This is the front end of a servo motor: it bolts to the machine and carries the front bearing. Measured rearward from the mounting face, the machine takes a 110 j6 pilot up to 3.5 mm in front of it and four M8 screws on a 130 mm circle at 45°. A 30 x 40 x 6 shaft seal sits from 6 to 12 mm and must come out forward. A 52 x 15 mm bearing sits from 14 to 29 mm, clamped from behind by a plate with four M4 threads on a 64 mm circle at 0°. At 20 mm the 126 mm square body begins, with a 107.5 mm bore 7.3 mm deep. It is held by M5 screws: four at radius 63 mm from 60°, four at radius 61 mm from 22°. Angles run anticlockwise, seen from behind. The bearing loads it with 1060 N radially, and the peak torque is 18 Nm. Splashing water must stay out: a 105 x 1.5 mm O-ring seals the body's bore, and a bonded washer, 4.5 x 7 x 1 mm, seals each M4 screw under its head, since those holes lead into the motor. 20,000 a year.

At this volume a die casting in A380 pays, turned on both sides where it locates something. I keep the walls near 3.5 mm. A recess 104 mm across and 10 mm deep runs round a central boss, the back is hollow, and eight ribs tie the bearing's hub to the spigot. The ears under the M8 screws stay 10 mm thick.

The seal's seat opens forward and ends on a 36 mm shoulder at 12 mm, so the seal can be changed from outside. The hub stops at 28.8 mm, 0.2 mm short of the bearing, so the plate clamps the bearing and not the hub. The spigot is 107.4 mm across and 6.5 mm long, with an O-ring groove; it stays 0.8 mm short of the bore's end, so the faces close.

M5 heads are 5 mm high and sit 5.5 mm deep, clear of the machine's face. Holes are cored 0.6 mm undersize and drilled out.

The model, in build123d:

```python
"""Flange shield."""

import math
from functools import cache
from build123d import *

STOCK, CORED = 0.6, 0.6  # on machined faces of the castings, and off the diameter of a cored hole
DRAFT = math.tan(math.radians(1))
CORE_DRAFT = math.tan(math.radians(2))
CLEAR = {2.5: 2.9, 3: 3.4, 4: 4.5, 5: 5.5}
GLAND_DEEP = 1.15
GLAND_WIDE = 2
HALF, FLAT, SIDE_SLOPE, SIDE_R = 63, 22, 0.1125, 200
RELIEF, FRONT_RELIEF, RELIEF_R, EDGE_R = 38, 37.3, 10, 2.5
FLANGE_L = 20
PANEL_FROM = 8
PANEL_W = 40
PANEL_DEEP = 0.8
EAR_L, EAR_R = 10, 20.5
PILOT_D, PILOT_L, MOUNT_R, MOUNT_D, MOUNT_SINK = 110, 3.5, 65, 9, 11
RECESS_R, RECESS_AT, BOSS_R, BOSS_AT = 52, 10, 41.5, 3.5
MOUTH_D, MOUTH_AT = 47, 6
WEB, HUB_WALL, RIB_W, RIB_TO = 3.5, 3.3, 3, 22
SPIGOT_D = 107.5
SPIGOT_L = 6.5
SPIGOT_WALL = 3.3
SPIGOT_PLAY = 0.1
SPIGOT_GROOVE_AT = 2
TIE, SHORT, NOTCH = (63, 60), (61, 112), (63, 120)
SINK_D = 9.5
SINK_DEEP = 5.5
KEEPER_SCREW_R = 32
KEEPER_SINK_D = 9.5
KEEPER_SEAT = 13
FRONT_BEARING = (25, 52, 15)
SEAL = (30, 40, 6)
FRONT_BEARING_AT = 14
SEAL_STOP_D = 36
SEAL_TO = MOUTH_AT + SEAL[2]  # the seal goes in from the front, down to a shoulder
KEEPER_AT = FRONT_BEARING_AT + FRONT_BEARING[2]
KEEPER_NIP = 0.2


def polar(r, angle):
    return r * math.cos(math.radians(angle)), r * math.sin(math.radians(angle))


def spun(corners, angle):
    """Points or corners, turned about the origin."""
    c, s = polar(1, angle)
    return [(x * c - y * s, x * s + y * c, *rest) for x, y, *rest in corners]


def outline(corners, plane=Plane.XY):
    """The face within corners (x, y) or (x, y, radius)."""
    points, ends = [Vector(*c[:2]) for c in corners], []
    for k, p in enumerate(points):
        r = corners[k][2] if len(corners[k]) > 2 else 0
        a, b = (points[k - 1] - p).normalized(), (points[(k + 1) % len(points)] - p).normalized()
        half = math.radians(a.get_angle(b)) / 2
        ends.append((p + a * (r / math.tan(half)), p + (a + b).normalized() * (r / math.sin(half) - r), p + b * (r / math.tan(half))) if r else (p,))
    edges = []
    for here, after in zip(ends, ends[1:] + ends[:1]):
        edges += [Edge.make_three_point_arc(*here)] if len(here) == 3 else []
        edges.append(Edge.make_line(here[-1], after[0]))
    return plane.from_local_coords(Face(Wire(edges)))


def inset(corners, by):
    """The corners of an anticlockwise outline, moved inward."""
    points, moved = [Vector(*c[:2]) for c in corners], []
    for k, p in enumerate(points):
        a, b = (p - points[k - 1]).normalized(), (points[(k + 1) % len(points)] - p).normalized()
        q = p + Vector(0, 0, 1).cross(a + b) * (by / (1 + a.dot(b)))
        r = corners[k][2] if len(corners[k]) > 2 else 0
        moved.append((q.X, q.Y, r and r - math.copysign(1, a.cross(b).Z) * by))
    return moved


def oblong(w, h, r, x=0, y=0):
    return [(x + i * w / 2, y + j * h / 2, r) for i, j in ((1, -1), (1, 1), (-1, 1), (-1, -1))]


def drafted(corners, wide_at, narrow_at, slope=DRAFT, plane=Plane.XY):
    """A prism that has these corners at one level and narrows toward another."""
    ends = outline(corners, plane.offset(wide_at)), outline(inset(corners, slope * abs(narrow_at - wide_at)), plane.offset(narrow_at))
    return Solid.make_loft([end.outer_wire() for end in ends], ruled=True)


def turned(profile):
    """The solid that a profile of (r, z) or (r, z, radius) sweeps about z."""
    return Solid.revolve(outline(profile, Plane.XZ), 360, Axis.Z)


def peg(d, wide_at, narrow_at, slope=CORE_DRAFT):
    """A drafted round boss or core pin."""
    return turned([(0, wide_at), (d / 2, wide_at), (d / 2 - slope * abs(narrow_at - wide_at), narrow_at), (0, narrow_at)])


def gland(d, at):
    """Corners of an O-ring groove in a spigot, toward rising z."""
    return [(d / 2, at), (d / 2 - GLAND_DEEP, at), (d / 2 - GLAND_DEEP, at + GLAND_WIDE), (d / 2, at + GLAND_WIDE)]


def four(quarter):
    return [corner for k in range(4) for corner in spun(quarter, 90 * k)]


def body_section(half=HALF, relief=RELIEF):
    edge = half - SIDE_SLOPE * (relief - FLAT)
    return four([(half, FLAT, SIDE_R), (edge, relief, EDGE_R), (relief, relief, RELIEF_R), (relief, edge, EDGE_R), (FLAT, half, SIDE_R)])


def flange_section():
    corner = (HALF + SIDE_SLOPE * FLAT) / (1 + SIDE_SLOPE)
    return four([(HALF, FLAT, SIDE_R), (corner, corner, EAR_R), (FLAT, HALF, SIDE_R)])


def side_panel(closed_at, open_at):
    """The room of the shallow recess in one side of the flange, open toward the rear."""
    return drafted(oblong(6, PANEL_W, 0.8, HALF - PANEL_DEEP - 0.3 + 3), open_at, closed_at, 0.015)


FROM_FRONT = Rot(180, 0, 0)


def each(solid, r, angle, count=4):
    """Copies of a solid, evenly spaced on a circle."""
    return [solid.moved(Rot(0, 0, angle + 360 / count * k) * Pos(r, 0)) for k in range(count)]


def flange_front_cores():
    """What the die's front half forms: the recess round the boss, and the holes, which are cored undersize."""
    top, seal = -PILOT_L - STOCK - 1, SEAL[1] / 2 - 0.4
    recess = turned([(0, top), (RECESS_R + 0.2, top), (RECESS_R - 0.6, RECESS_AT, 1.5), (BOSS_R + 0.5, RECESS_AT, 1.5), (BOSS_R, BOSS_AT, 0.6),
                     (MOUTH_D / 2, BOSS_AT, 0.5), (MOUTH_D / 2 - 0.3, MOUTH_AT, 0.8), (seal, MOUTH_AT), (seal - 0.25, SEAL_TO - STOCK),
                     (SEAL_STOP_D / 2 + 0.1, SEAL_TO - STOCK), (SEAL_STOP_D / 2, FRONT_BEARING_AT + STOCK), (0, FRONT_BEARING_AT + STOCK)])
    sink = peg(SINK_D - CORED, -STOCK, SINK_DEEP - 0.5)
    return [recess, *each(peg(MOUNT_D - CORED, -STOCK, EAR_L), MOUNT_R, 45), *each(sink, *TIE), *each(sink, *SHORT),
            *each(peg(KEEPER_SINK_D - CORED, BOSS_AT, KEEPER_SEAT - 0.5), KEEPER_SCREW_R, 0)]


@cache
def flange_casting():
    hub, hub_end, floor = FRONT_BEARING[1] / 2 + HUB_WALL, KEEPER_AT - KEEPER_NIP + STOCK, BOSS_AT + WEB
    inner, back, spigot_end = SPIGOT_D / 2 - SPIGOT_WALL, FLANGE_L + STOCK, FLANGE_L + SPIGOT_L + STOCK
    seat, clear = FRONT_BEARING[1] / 2 - 0.4, SPIGOT_D / 2 + STOCK + 0.3
    with BuildPart() as casting:
        add(drafted(flange_section(), -STOCK, EAR_L))
        add(drafted(body_section(relief=FRONT_RELIEF), -STOCK, back))
        add([peg(PILOT_D + 2 * STOCK, -STOCK, -PILOT_L - STOCK), peg(SPIGOT_D + 2 * STOCK, back, spigot_end, DRAFT)])
        add(each(side_panel(PANEL_FROM, FLANGE_L + 1), 0, 0, 2), mode=Mode.SUBTRACT)
        # hollow back with the bearing's hub, bosses and ribs
        add(turned([(0, floor), (BOSS_R - WEB, floor, 1.5), (BOSS_R - WEB + 0.4, RECESS_AT + WEB, 2), (inner - 0.4, RECESS_AT + WEB, 1.5), (inner, spigot_end), (0, spigot_end)]), mode=Mode.SUBTRACT)
        add(turned([(0, floor - 0.5), (hub + 2, floor - 0.5), (hub + 2, floor), (hub + 0.5, floor, 1), (hub, hub_end), (seat, hub_end), (seat - 0.4, FRONT_BEARING_AT + STOCK, 0.5),
                    (0, FRONT_BEARING_AT + STOCK)]))
        add(each(drafted([(-5, -6.6), (BOSS_R - KEEPER_SCREW_R - 1.5, -6.6), (BOSS_R - KEEPER_SCREW_R - 1.5, 6.6), (-5, 6.6)], floor - 0.5, RECESS_AT + WEB + 2, CORE_DRAFT), KEEPER_SCREW_R, 0))
        add(each(drafted([(-5, -5), (5.2, -5, 4.8), (5.2, 5, 4.8), (-5, 5)], RECESS_AT + WEB, hub_end, CORE_DRAFT), KEEPER_SCREW_R, 0))
        add(each(drafted(oblong(inner - hub + 3, RIB_W + 0.8, 0), RECESS_AT + 1, RIB_TO, CORE_DRAFT), (inner + hub + 1) / 2, 0, 8))
        add(each(drafted(oblong(BOSS_R - hub, RIB_W + 1.1, 0), floor - 0.5, RECESS_AT + 1, CORE_DRAFT), (BOSS_R + hub) / 2 - 1, 45))
        # pockets that take the thickness out of the sides and corners
        side = [(HALF - 3.8, -22, 1.5), (HALF - 3.8, 17, 1.5), (math.sqrt(clear**2 - 17**2) + 0.3, 17, 1.5), (clear + 0.2, 7, 20), (clear + 0.2, -8, 20), (math.sqrt(clear**2 - 22**2) + 0.3, -22, 1.5)]
        add(each(drafted(side, back, WEB, 0.025), 0, 0), mode=Mode.SUBTRACT)
        add(each(drafted(oblong(12.2, 7, 3.3), back, WEB + 1, CORE_DRAFT), clear + 6.1, NOTCH[1]), mode=Mode.SUBTRACT)
        add(each(drafted(oblong(4.6, 9, 2.2), back + 1, WEB + 1, 1.2 * DRAFT), clear + 2.8, 45 - 11.2), mode=Mode.SUBTRACT)
        for angle, floor_at in ((TIE[1] - 6.5, WEB + 1), (TIE[1] + 2.5, SINK_DEEP + WEB)):
            add(each(peg(4.4, back + 1, floor_at, DRAFT), clear + 2.3, angle), mode=Mode.SUBTRACT)
        for side in (1, -1):
            add(each(peg(5, EAR_L + 1, WEB + 1), MOUNT_R + 4, 45 + 8 * side), mode=Mode.SUBTRACT)
        screw = peg(CLEAR[5] - CORED, back, SINK_DEEP - 0.5, DRAFT)
        add(each(screw, *TIE) + each(screw, *SHORT) + each(peg(CLEAR[4] - CORED, hub_end, KEEPER_SEAT - 0.5, DRAFT), KEEPER_SCREW_R, 0), mode=Mode.SUBTRACT)
        add(flange_front_cores(), mode=Mode.SUBTRACT)
    return casting.part


spigot, spigot_end, hub_end = (SPIGOT_D - SPIGOT_PLAY) / 2, FLANGE_L + SPIGOT_L, KEEPER_AT - KEEPER_NIP
seat, seal = FRONT_BEARING[1] / 2, SEAL[1] / 2
with BuildPart() as flange:
    add(flange_casting())
    # face and pilot, 110 j6
    add(turned([(0, -10), (90, -10), (90, 0), (PILOT_D / 2, 0), (PILOT_D / 2, 0.5 - PILOT_L), (PILOT_D / 2 - 0.5, -PILOT_L), (0, -PILOT_L)]), mode=Mode.SUBTRACT)
    add(turned([(0, MOUTH_AT - 1), (seal + 0.4, MOUTH_AT - 1), (seal + 0.4, MOUTH_AT), (seal, MOUTH_AT + 0.7), (seal, SEAL_TO), (0, SEAL_TO)]), mode=Mode.SUBTRACT)  # seat of the seal, H8
    # back face, spigot with its groove, hub and bearing seat
    add(turned([(90, 40), (90, FLANGE_L), (spigot, FLANGE_L), *gland(2 * spigot, FLANGE_L + SPIGOT_GROOVE_AT), (spigot, spigot_end - 1), (spigot - 0.5, spigot_end),
                (45, spigot_end), (45, hub_end), (seat + 0.5, hub_end), (seat, hub_end - 0.5), (seat, FRONT_BEARING_AT), (0, FRONT_BEARING_AT), (0, 40)]), mode=Mode.SUBTRACT)
    with PolarLocations(MOUNT_R, 4, 45), Locations(FROM_FRONT):
        CounterSinkHole(MOUNT_D / 2, MOUNT_SINK / 2, FLANGE_L, 90)
    with Locations(*PolarLocations(TIE[0], 4, TIE[1]), *PolarLocations(SHORT[0], 4, SHORT[1])), Locations(FROM_FRONT):
        CounterBoreHole(CLEAR[5] / 2, SINK_D / 2, SINK_DEEP, FLANGE_L + 1)
    with PolarLocations(KEEPER_SCREW_R, 4), Locations(FROM_FRONT):
        CounterBoreHole(CLEAR[4] / 2, KEEPER_SINK_D / 2, KEEPER_SEAT, KEEPER_AT + 1)

result = flange.part
```
